Last wheel of a toy's gear train. It turns the crank shaft at about 99 rpm, with up to 61 N·mm when the toy is held.

- Shaft: 2 mm steel, knurled to about 2.08 mm over the ridges. The wheel must turn with it, without a key or screw.
- Driving pinion: 10 teeth, module 0.5, 20°, profile shift +0.3, axis 10 mm away; the stage gives 3:1. Its teeth start level with this wheel's rear face and run 3.5 mm forward.
- On the pinion's axis follows a larger wheel, 7.8 mm in radius, from 3.5 to 6 mm forward. It passes close to the crank shaft.
- Behind: a fixed wall at 0.2 mm, and the crank's 5 mm hub, which meets the rear face round the shaft.
- In front: a bearing face at 6.2 mm, which limits the shaft's end play.
- 200,000 a year.

A 3:1 stage on 10 mm centres gives 30 teeth of module 0.5, with a shift of −0.3 to match the pinion. At 61 N·mm the tooth force is 61/7.5 = 8 N. On a 3 mm face that is about 22 MPa, which moulded acetal carries.

The wheel is pressed on the knurl in a 1.92 mm bore. Three millimetres of bore would be a short seat, so a boss carries it on to 6 mm. The torque then shears the bore's surface by only 61/(2π·1²·6) = 1.6 MPa. The boss also reaches to 0.2 mm from the front bearing face and sets the end play.

Its diameter is 3.9 mm because the neighbouring wheel passes 10 − 7.8 = 2.2 mm from the axis, which leaves about 0.2 mm.

The gate sits in a ring-shaped hollow, 1 mm deep, in the rear face. Its stub therefore can't rub on the wall 0.2 mm behind, and no tooth carries a gate mark.

The model, in CadQuery:

```python
"""Output gear."""

import math
import cadquery as cq

MODULE = 0.5
WHEEL = 30
SHIFT = 0.3
GEAR_STEP = 3
SHAFT_D = 2
PRESS = 0.08  # on knurled shafts, whose ridges stand 0.08 above the diameter drawn
GATE_R, GATE_SUNK = 3.8, 1  # the wheels are fed in a hollow of their face


def turned(*profile):
    """A round feature about the z axis, from its (radius, z) corners."""
    return cq.Workplane("XZ").polyline(profile).close().revolve(360, (0, 0, 0), (0, 1, 0))


def gear_outline(teeth, shift):
    """Involute teeth of 20 degrees with backlash; one tooth lies on x."""
    pitch_r, pressure = MODULE * teeth / 2, math.radians(20)
    base_r, tip_r, root_r = pitch_r * math.cos(pressure), pitch_r + MODULE * (0.95 + shift), pitch_r - MODULE * (1.25 - shift)
    involute = lambda a: math.tan(a) - a
    thick = MODULE * (math.pi / 2 + 2 * shift * math.tan(pressure)) - 0.06
    half = lambda r: math.degrees(thick / (2 * pitch_r) + involute(pressure) - involute(math.acos(min(base_r / r, 1))))
    at = lambda r, angle: (r * math.cos(math.radians(angle)), r * math.sin(math.radians(angle)))
    mid_r = (base_r + tip_r) / 2

    outline = cq.Workplane("XY").moveTo(*at(root_r, -half(base_r)))
    for k in range(teeth):
        a = k * 360 / teeth
        if k:
            outline = outline.lineTo(*at(root_r, a - half(base_r)))
        outline = (
            outline.lineTo(*at(base_r, a - half(base_r)))
            .threePointArc(at(mid_r, a - half(mid_r)), at(tip_r, a - half(tip_r)))
            .lineTo(*at(tip_r, a + half(tip_r)))
            .threePointArc(at(mid_r, a + half(mid_r)), at(base_r, a + half(base_r)))
            .lineTo(*at(root_r, a + half(base_r)))
        )
    return outline.close()


def shaft_bore(d, length, lead=0.3):
    """A bore along z with a lead-in at each open end."""
    r = d / 2
    return turned((0, 0), (r + lead, 0), (r, lead), (r, length - lead), (r + lead, length), (0, length))


def gate_hollow():
    """A ring sunk into the wheel's lower face, so that the gate's stub stays clear of what the wheel runs against."""
    return turned((GATE_R - 1.7, 0), (GATE_R + 1.7, 0), (GATE_R + 1.5, GATE_SUNK), (GATE_R - 1.5, GATE_SUNK))


hub = cq.Workplane("XY", origin=(0, 0, GEAR_STEP)).circle(1.95).extrude(GEAR_STEP)

result = (
    gear_outline(WHEEL, -SHIFT)
    .extrude(GEAR_STEP)
    .union(hub)
    .cut(shaft_bore(SHAFT_D - PRESS, 2 * GEAR_STEP))
    .cut(gate_hollow())
)
```
